Each of a router's two vacuum manifolds, 120 a year in all, needs a stub for the suction hose from the pump. The hose has a 48 mm bore, is pushed on by 40 mm and is held by a worm-drive clip; at its other end the stub meets a 5 mm steel end plate with a 44 mm hole. It sees 0.8 bar below room pressure and the odd tug on the hose.

A plain length of steel tube, 48 mm outside with a 2 mm wall, does the whole job. The outside fits the hose's bore, and the 44 mm inside runs on into the end plate's hole without a step, so chips and dust have no edge to collect on.

S235 is chosen because the stub is welded to a steel plate. A 2 mm wall is easy to weld tight and stays round under the clip; the vacuum itself hardly loads it.

The length is 70 mm: 40 mm for the hose and 30 mm free, which gives room for the weld and for turning the clip's screw. There is no bead, because the clip holds the hose and suction draws it on. The tube is sawn, deburred, welded and painted.

CAD program (CadQuery, mm):

```python
"""Outlet pipe."""

import cadquery as cq

OUTLET_PIPE = (48, 2, 70)

d, wall, length = OUTLET_PIPE
result = cq.Workplane("XY").circle(d / 2).circle(d / 2 - wall).extrude(length)
```
